Structural floor of a folding drone's upper body. Sizes in mm from the floor amid the rotors, nose +y, z up.

- Underside z 24.5. Top shell meets its rim at z 34: keyhole outline, nose y 95.7, head 64 wide, waist 41, tail y -52.6.
- Front arms: eyes 12.4 across, bore 4.1 at the foot and 3.95 at the top, z 25.9 to 32.9, turning about (±24, 47) from 16.5° forward to 83.5° back. Rotors lift 0.9 N, 84 out. Bosses of the top shell, 6.1 across and bored 3.9, end 0.15 above the eyes and take the posts' tips.
- Arm wires, five to an arm: the front ones are glued down at (±10.3, 34.4), z 33.2, in a bead 6.2 wide; the rear ones rise through the floor at (±17.4, -23.4).
- Detent leaves 0.3 thick, 6.7 inboard of the pivots, supported 22 apart.
- Shell screws 1.7: (±15.3, 30.5), (±15.3, 58.5), (±3.8, -46.3); joint z 32.5.
- Main board: underside z 29, grommets at (±12.8, -37.6), (±12.8, 23.6); power switch on top at (0, 4).
- GPS module at (0, 47): board 16 square, z 28.5 to 29.3; the part under it is 14 square.
- Servo 6.6 thick, x -4 to 9.5, y 61.5 to 75.3, with a rounded gear housing on its right from y 66; its pinion, 14 across, turns at x 12.9 to 15.7, y 72, z 29; strap screws (1.5, 58.6), (1.5, 78.2).
- Shoulder bosses 3.2 across, to z 26.3, at (±14, -31).
- Below: lower hull, 36.2 wide inside its rim at z 24.5; battery top z 23; two battery contacts at x 5 and 9, top z 13.6, in slotted walls of the hull at y 16.4 and 21; camera pins 5 across at y 72, z 15.
- 100,000 yearly.

The piece has to carry two hinges and locate almost everything above and below it, so I make it one injection moulding in ABS. It is an open tray with 1.2 mm walls, and its outside leans 3° toward the floor.

Each hinge post tapers to 3.8 mm, which leaves 0.15 mm of play in the eye. Full thrust puts 0.9 × 84 = 76 N mm on the hinge. A ring 11.4 mm across under the eye, nearly as wide as the eye itself, gives that moment a long lever. The openings for the arms have two straight sides, which are the open and the folded stop. Slotted pillars beside each post hold the leaf.

The board's bosses end at z 28.4 and leave 0.6 mm for the grommet's lip. Tubes guide the shell screws up to the joint.

Ribs set the servo and the GPS module. Those beside the GPS module rise to z 29.3, the top of its board, and leave it about 0.25 mm of play on each side. At the height of the servo's ribs, z 27.9, they would end 0.6 mm below the board and leave the narrower part under it 1.2 mm. The rib on the servo's right ends at y 66, because one that ran to y 66.5 would cut 0.1 mm into the gear housing.

Underneath, rails end 0.2 mm above the battery. Tongues close the camera's bearings, and others hold the contacts in their slots.

The part in build123d (millimetres):

```python
"""Deck frame."""

import math
from collections import namedtuple
from functools import cache
from build123d import *

WALL, THIN, DRAFT, SHUT_OFF = 1.2, 1.0, 1.0, 3.0  # SHUT_OFF: draft where steel closes on steel
PLAY = 0.2
DECK = 24.5
RIM = 34.0
DECK_TOP = DECK + WALL
NOSE_Y, TAIL_Y, WAIST = 95.7, -32.1, 20.5
HEAD_ARCS = [(36, 30), (22, 59), (40, 81), (74, 102), (15, 133)]
Screw = namedtuple("Screw", "d length head head_h pilot clear boss room")
SMALL = Screw(1.4, 5, 2.7, 1.16, 1.1, 1.7, 3.2, 3.1)
LONG = Screw(1.7, 14, 3.2, 1.41, 1.35, 2.0, 3.8, 3.7)
BUTTON_Y = 2.2
TOWERS = [(s * 15.3, y) for y in (30.5, 58.5) for s in (1, -1)]
TAIL_SCREWS, TAIL_SINK = [(s * 3.8, -46.3) for s in (1, -1)], 0.8  # their heads are sunk clear of the pack
BOSS_JOINT_Z = 32.5
FRAME_DRAFT, FRAME_EDGE_R, CHIN_Y, CHIN_R = 3.0, 1.5, 84.0, 17.0
BOARD_Y0 = -41.0
BOARD_Y1 = 27.0
BOARD_Z = 29.0
BOARD_HOLES = [(s * 12.8, y) for y in (BOARD_Y0 + 3.4, BOARD_Y1 - 3.4) for s in (1, -1)]
GROMMET_D = 5.0
GROMMET_LIP = 0.6
SWITCH_Y = BUTTON_Y + 1.8
GPS_Y = 47.0
GPS_W = 16.0
GPS_BOARD_TOP = 29.3
LEAD_SLOT, BATTERY_SLOT = (5.0, 29.5, 37.0), (1.9, 9.9, 22.0, 26.4)  # half width, from y, to y; from x, to x, from y, to y
ANCHOR_W = 6.2
ANCHOR_T = 3.0
ANCHOR_COVER = 1.0
REAR_ANCHOR, FRONT_ANCHOR = (17.4, -23.4, DECK), (10.3, 34.4, 33.2)  # where an arm's wires enter the bead of glue that anchors them
REAR_LEAD_SLOT = (REAR_ANCHOR[0] + ANCHOR_COVER - ANCHOR_T, REAR_ANCHOR[0] + ANCHOR_COVER, REAR_ANCHOR[1] - ANCHOR_W / 2, REAR_ANCHOR[1] + ANCHOR_W / 2)
HULL_HALF = 19.3
HULL_BACK = -41.8
BAY_HALF = 11.0
BULKHEAD_YS, BULKHEAD_T, BULKHEAD_TOP = (16.4, 21.0), 1.4, 13.6  # two slotted walls hold the battery contacts in line
SHOULDER_SCREW, SHOULDER_BOSS_TOP = (14.0, -31.0), 26.3  # its boss stands in a cup of the deck
ARM_W = 11.4
ROOT_H = 7.0
SEAT_R = 10.1
EYE_R = 6.2
POST_D = 3.8
NOTCH = 0.6
Arm = namedtuple("Arm", "pivot rotor sweep hand fold z inner outer crease")
FRONT = Arm((24, 47), (104, 74), 16.5, 1, 100, DECK_TOP + PLAY,
            ((3.9, -2.6, 3), 11.4), (16.5, (7.8, 7.0, 3)), (17.2, 35))
LEAF_T, LEAF_W, LEAF_L, LEAF_BEND_R, LEAF_BEND, LEAF_FLAT, LEAF_Z, LEAF_PRELOAD = 0.3, 5.5, 23.8, 1.2, 45, 0.8, 0.9, 0.55
LEAF_RISE = (2 * LEAF_BEND_R + LEAF_T) * (1 - math.cos(math.radians(LEAF_BEND))) + LEAF_FLAT * math.sin(math.radians(LEAF_BEND))
LEAF_BACK = EYE_R - NOTCH - LEAF_PRELOAD + LEAF_RISE + LEAF_T  # from the pivot to the leaf's far face
LEAF_SPAN = 22.0
TILT_Y = 72.0
TILT_Z = 15.0
PIN_D = 5.0
MODULE = 0.5
PINION_TEETH = 26
WHEEL_TEETH = 30
GEAR_X = 12.9
GEAR_W = 2.8
SERVO_Z = TILT_Z + MODULE * (PINION_TEETH + WHEEL_TEETH) / 2
SERVO_T = 2 * (SERVO_Z - DECK_TOP)
SERVO_Y0 = TILT_Y - 10.5
SERVO_Y1 = TILT_Y + 3.3
SERVO_X0 = -4.0
SERVO_X1 = 9.5
SERVO_SCREWS = [(1.5, SERVO_Y0 - 2.9), (1.5, SERVO_Y1 + 2.9)]
PACK_FRONT = 13.7
PACK_Z1 = 23.0
PACK_LIFT = 0.2
SOCKET_X = 7.0
CONTACT_PITCH = 4.0
CUT, KEEP = Mode.SUBTRACT, Mode.INTERSECT
SIDES = (1, -1)


def lean(height, degrees=DRAFT):
    return abs(height) * math.tan(math.radians(degrees))


def polar(r, degrees):
    return r * math.cos(math.radians(degrees)), r * math.sin(math.radians(degrees))


def normals(plan):
    """The outward direction of the straight that follows each circle."""
    return [math.atan2(b[1] - a[1], b[0] - a[0]) - math.acos(max(-1, min(1, (a[2] - b[2]) / math.dist(a[:2], b[:2]))))
            for a, b in zip(plan, plan[1:] + plan[:1])]


def sketch(plan, z=0.0, inset=0.0):
    """The plan as a face at height z, drawn in by inset."""
    if len(plan) == 1:
        return Face(Wire.make_circle(plan[0][2] - inset, Plane(origin=(*plan[0][:2], z))))
    ways, arcs = normals(plan), []
    for (x, y, r), a, b in zip(plan, ways[-1:] + ways, ways):
        turn = (b - a) % math.tau if r > 0 else -((a - b) % math.tau) if r < 0 else math.remainder(b - a, math.tau)
        kept = max(r - inset, 0.2) if r > 0 else min(r - inset, -0.2) if r < 0 else 0
        shift = (r - inset - kept) / math.cos(turn / 2) if kept != r - inset else 0
        centre = Vector(x + shift * math.cos(a + turn / 2), y + shift * math.sin(a + turn / 2), z)
        arcs.append([centre + Vector(math.cos(t), math.sin(t)) * kept for t in (a, a + turn / 2, a + turn)])
    edges = []
    for (start, middle, end), (following, _, _) in zip(arcs, arcs[1:] + arcs[:1]):
        touching = (following - end).length < 1e-4
        if (end - start).length > 1e-6:
            edges.append(Edge.make_three_point_arc(start, middle, following if touching else end))
        if not touching:
            edges.append(Edge.make_line(end, following))
    return Face(Wire(edges))


def corners(points):
    """The plan of a polygon whose corners (x, y, radius) are rounded."""
    ways, plan = normals([(p[0], p[1], 0) for p in points]), []
    for p, a, b in zip(points, ways[-1:] + ways, ways):
        turn = math.remainder(b - a, math.tau)
        r = math.copysign(p[2], turn) if len(p) > 2 else 0
        plan.append((p[0] - r / math.cos(turn / 2) * math.cos(a + turn / 2), p[1] - r / math.cos(turn / 2) * math.sin(a + turn / 2), r))
    return plan


def block(x0, x1, y0, y1, r=0.0):
    (x0, x1), (y0, y1) = sorted((x0, x1)), sorted((y0, y1))
    return corners([(x0, y0, r), (x1, y0, r), (x1, y1, r), (x0, y1, r)])


def centred(x, y, w, l, r=0.0):
    return block(x - w / 2, x + w / 2, y - l / 2, y + l / 2, r)


def stadium(x, y, width, length, degrees=90):
    dx, dy = polar((length - width) / 2, degrees)
    return [(x - dx, y - dy, width / 2), (x + dx, y + dy, width / 2)]


def discs(places, d):
    return [[(x, y, d / 2)] for x, y in places]


def flipped(plan):
    return [(-p[0], *p[1:]) for p in reversed(plan)]


def both(plan):
    return [plan, flipped(plan)]


def drafted(plan, root, tip, draft=DRAFT, inset=0.0):
    """A solid with the plan at height root, which narrows toward height tip."""
    if not draft:
        return Solid.extrude(sketch(plan, root, inset), (0, 0, tip - root))
    return Solid.make_loft([sketch(plan, root, inset).outer_wire(), sketch(plan, tip, inset + lean(tip - root, draft)).outer_wire()], ruled=True)


def pads(plans, root, tip, draft=DRAFT, inset=0.0, mode=Mode.ADD):
    add([drafted(plan, root, tip, draft, inset) for plan in plans], mode=mode)


def pockets(plans, mouth, bottom, draft=DRAFT, inset=0.0):
    pads(plans, mouth, bottom, draft, inset, CUT)


def windows(plans, z0, z1, inset=0.0):
    extrude([sketch(plan, z0, inset) for plan in plans], z1 - z0, dir=(0, 0, 1), mode=CUT)


def bosses(places, d, root, tip, draft=DRAFT):
    """Round bosses that are d across at their tip."""
    pads(discs(places, d + 2 * lean(tip - root, draft)), root, tip, draft)


def pilots(places, screw, mouth, bottom):
    """Holes for thread-forming screws, with a lead-in."""
    way = math.copysign(1, bottom - mouth)
    pockets(discs(places, screw.pilot + 0.04), mouth, bottom, 0.5)
    pockets(discs(places, screw.pilot + 0.6), mouth - 0.05 * way, mouth + 0.35 * way, 45)


def side_view(points, x0, x1):
    """A prism across the body, from corners (y, z, radius)."""
    return Plane.YZ * drafted(corners(points), x0, x1, 0)


def body_plan():
    """The keyhole: tail, hollow of the neck, and the head's arcs to the nose."""
    x, y, heading, arcs = 0.0, NOSE_Y, 0, []
    for r, end in HEAD_ARCS:
        arcs.append((x - polar(r, heading)[1], y - polar(r, heading)[0], r))
        x, y, heading = arcs[-1][0] + polar(r, end)[1], arcs[-1][1] + polar(r, end)[0], end
    neck = (x - WAIST) / (1 - polar(1, heading)[1])
    right = [(WAIST + neck, y + polar(neck, heading)[0], -neck), *arcs[:0:-1]]
    return [(0, TAIL_Y, WAIST), *right, arcs[0], *flipped(right)]


BODY = body_plan()


def posts(arm):
    return [(s * arm.pivot[0], arm.pivot[1]) for s in SIDES]


def arm_axis(arm):
    """The rotor's place in the arm's own frame: reach and offset."""
    x, y, _ = Vector(Vector(*arm.rotor) - Vector(*arm.pivot)).rotate(Axis.Z, -arm.sweep)
    return x, y * arm.hand


def arm_plan(arm, eye=EYE_R):
    reach, offset = arm_axis(arm)
    half, blend, sweep = ARM_W / 2, 0.6, 6.0
    throat = reach - math.sqrt((SEAT_R + blend) ** 2 - (half + blend) ** 2)
    plan = [(0, 0, eye), arm.inner[0], (arm.inner[1], offset - half - sweep, -sweep), (throat, offset - half - blend, -blend), (reach, offset, SEAT_R),
            (throat, offset + half + blend, -blend), (arm.outer[0], offset + half + sweep, -sweep), arm.outer[1]]
    return [circle for circle in plan if circle]


def arm_point(arm, x, y, folded=0):
    """Where a point of the right-hand arm lies in the body's plan."""
    p = Vector(x, y * arm.hand).rotate(Axis.Z, arm.sweep - arm.hand * folded)
    return arm.pivot[0] + p.X, arm.pivot[1] + p.Y


def arm_gap(arm):
    """The opening that the right-hand arm swings in. Its two straight sides are the open and the folded stop."""
    plan, (_, offset) = arm_plan(arm), arm_axis(arm)
    k = -2 if arm is FRONT else -1
    (x, y, r), way = plan[k], normals(plan)[k]
    stop = [(x + r * math.cos(way) + t * math.sin(way), y + r * math.sin(way) - t * math.cos(way)) for t in (14, -9)]
    points = [arm_point(arm, *p) for p in stop] + [arm_point(arm, u, offset - ARM_W / 2, arm.fold) for u in (5, 24)] + [arm_point(arm, 30, 0, arm.fold / 2)]
    return corners(points[::arm.hand])


def arm_gaps(arm, top):
    """Both openings as drafted solids, which touch the arm at its lower edge."""
    return [drafted(plan, top, arm.z - PLAY, SHUT_OFF, -lean(top - arm.z - 0.5, SHUT_OFF)) for plan in both(arm_gap(arm))]


def hinge_seat(arm, floor, tip, behind=1.2):
    """For both sides: thrust ring, post, and the slotted pillars that hold the detent leaf."""
    bosses(posts(arm), 2 * EYE_R - 1, floor - 0.1, arm.z, 20)
    pads(discs(posts(arm), POST_D + 2 * lean(ROOT_H, 0.6)), arm.z, tip - 0.4, 0.6)
    pads(discs(posts(arm), POST_D - 2 * lean(tip - 0.4 - arm.z - ROOT_H, 0.6)), tip - 0.4, tip, 35)
    back, y = arm.pivot[0] - LEAF_BACK, arm.pivot[1]
    pillars = [block(back - behind, back + 2.0, y + t * LEAF_SPAN / 2, y + t * (LEAF_L / 2 + 1.3)) for t in SIDES]
    pads([plan for pillar in pillars for plan in both(pillar)], floor - 0.1, arm.z + LEAF_Z + LEAF_W, 0.6)
    pockets(both(centred(back + 0.48, y, 1.04, LEAF_L + 0.3)), arm.z + LEAF_Z + LEAF_W + 0.3, arm.z + LEAF_Z, 0.6)


@cache
def frame_skin(sunk=0.0):
    """The deck frame's outer body; with sunk, the room in it."""
    chin = [(-60, DECK + sunk), (CHIN_Y + lean(CHIN_R, 30), DECK + sunk, CHIN_R - sunk), (CHIN_Y + lean(CHIN_R, 30) + 12, DECK + sunk + lean(12, 60)), (-60, DECK + sunk + lean(12, 60))]
    with BuildPart() as skin:
        pads([BODY], RIM + bool(sunk), DECK - 1, FRAME_DRAFT, sunk - lean(bool(sunk), FRAME_DRAFT))
        add(side_view(chin, -40, 40), mode=KEEP)
        if not sunk:
            fillet([e for e in skin.edges() if e.bounding_box().max.Z < RIM - 1 and abs(e.tangent_at(0.5).Z) < 0.7
                    and not (e.geom_type == GeomType.LINE and abs(e.tangent_at().X) > 0.99)], FRAME_EDGE_R)
    return skin.part


GEAR_SLOT = block(GEAR_X - 0.5, GEAR_X + GEAR_W + 0.6, TILT_Y - 7.4, TILT_Y + 7.4, 0.5)
SHOULDER_SCREWS = [(s * SHOULDER_SCREW[0], SHOULDER_SCREW[1]) for s in SIDES]
SHOULDER_CUP, SHOULDER_CUP_TOP = SMALL.boss + 0.4, SHOULDER_BOSS_TOP + THIN
SKIRT_R = WAIST - 1.5

with BuildPart() as frame:
    add(frame_skin())
    add(frame_skin(WALL), mode=CUT)
    pads(both(corners([(22.2, 30.2), (23.4, 30.2), (21.6, 37.0), (20.4, 37.0)])), DECK_TOP - 0.1, RIM, 0.6)  # closes the arm's pocket
    add(arm_gaps(FRONT, RIM + 1), mode=CUT)
    # Tubes for the shell screws, and the front hinges
    bosses(TOWERS + TAIL_SCREWS, LONG.boss + 0.3, DECK_TOP - 0.1, BOSS_JOINT_Z)
    hinge_seat(FRONT, DECK_TOP, RIM + 1.5)
    bosses(TAIL_SCREWS, LONG.room + 1.8, DECK_TOP - 0.1, DECK_TOP + TAIL_SINK)
    pockets(discs(TOWERS + TAIL_SCREWS, LONG.clear + 0.2), DECK, BOSS_JOINT_Z, 0.6)
    pockets(discs(TAIL_SCREWS, LONG.room), DECK, DECK + TAIL_SINK)
    # Bosses for the main board and the servo strap, cups for the shoulders' bosses; a prop backs the board under the power key
    bosses([(0, SWITCH_Y - 0.5)], 2.4, DECK_TOP - 0.1, BOARD_Z - PLAY)
    bosses(BOARD_HOLES, GROMMET_D - 0.8, DECK_TOP - 0.1, BOARD_Z - GROMMET_LIP)
    pilots(BOARD_HOLES, SMALL, BOARD_Z - GROMMET_LIP, DECK - 0.1)
    bosses(SERVO_SCREWS, SMALL.boss, DECK_TOP - 0.1, DECK_TOP + SERVO_T)
    pilots(SERVO_SCREWS, SMALL, DECK_TOP + SERVO_T, DECK_TOP + 0.6)
    bosses(SHOULDER_SCREWS, SHOULDER_CUP + 1.9, DECK_TOP - 0.1, SHOULDER_CUP_TOP)
    pockets(discs(SHOULDER_SCREWS, SHOULDER_CUP), DECK, SHOULDER_BOSS_TOP)
    # A saddle for each front arm's wires
    x, y, z = FRONT_ANCHOR
    pads(both(centred(x + 1.1, y, ANCHOR_W + 4.4, WALL)), DECK_TOP - 0.1, z + 0.6, 0.6)
    pockets(both(centred(x, y, ANCHOR_W, 2 * WALL)), z + 0.6, z - ANCHOR_COVER, 0)
    # Ribs that set the servo, clear of its gear housing, and taller ones that reach the GPS module's board
    ribs = [block(SERVO_X0 - 1.1, SERVO_X0 - 0.1, SERVO_Y0 + 2, SERVO_Y1 - 2), block(SERVO_X1 + 0.1, SERVO_X1 + 1.1, SERVO_Y0, SERVO_Y0 + 4.5)]
    ribs += [block(x, x + 2.2, y, y + s) for x in (SERVO_X0, SERVO_X1 - 4.4) for y, s in ((SERVO_Y0 - 0.1, -1), (SERVO_Y1 + 0.1, 1))]
    pads(ribs, DECK_TOP - 0.1, DECK_TOP + 2.2)
    pads([centred(s * (GPS_W / 2 + 0.7), GPS_Y, 1, 10) for s in SIDES], DECK_TOP - 0.1, GPS_BOARD_TOP)
    # Underneath: a skirt, rails and a cross rib over the pack, lugs in the hull's rim, and tongues that close the pod's bearings and hold the contacts down
    with BuildPart(mode=Mode.PRIVATE) as skirt:
        pads([[(0, TAIL_Y, SKIRT_R)]], DECK + 0.3, PACK_Z1 + PLAY + 0.1)
        pads([[(0, TAIL_Y, SKIRT_R - WALL)]], PACK_Z1, DECK + 0.3, mode=CUT)
        pockets([block(-30, 30, HULL_BACK - 0.6, 0)], PACK_Z1, DECK + 0.3)
    add(skirt.part)
    pads(both(block(9.5, 10.7, HULL_BACK + 2, PACK_FRONT - 6)), DECK + 0.1, PACK_Z1 + PACK_LIFT)
    pads([centred(0, SWITCH_Y, 20, 1.1)], DECK + 0.1, PACK_Z1 + PACK_LIFT + 0.1)
    pads([plan for y in (-3, 20, 45) for plan in both(block(HULL_HALF - WALL - 1.2, HULL_HALF - WALL - 0.15, y - 3, y + 3))], DECK + 0.1, DECK - 1.6, 3)
    pads(both(block(BAY_HALF, BAY_HALF + WALL, TILT_Y - PIN_D / 2 - 0.2, TILT_Y + PIN_D / 2 + 0.2)), DECK + 0.1, TILT_Z + PIN_D / 2 + PLAY / 2)
    pads([centred(SOCKET_X, y, CONTACT_PITCH + 3, BULKHEAD_T) for y in BULKHEAD_YS], DECK + 0.1, BULKHEAD_TOP + 0.05, 0.6)
    windows([block(-LEAD_SLOT[0], LEAD_SLOT[0], *LEAD_SLOT[1:], 2), block(*BATTERY_SLOT, 1.2), GEAR_SLOT, *both(block(*REAR_LEAD_SLOT, 1.0))]
            + [stadium(x, y, 3, 12) for x in (-4, 4) for y in (-28, -10)] + [stadium(-4, 14, 3, 12)] + both(block(10.4, 15.6, 38, 55, 2)), DECK - 0.1, DECK_TOP + 0.1)
    windows(discs(SHOULDER_SCREWS, SMALL.clear), SHOULDER_BOSS_TOP, SHOULDER_CUP_TOP)

result = frame.part
```
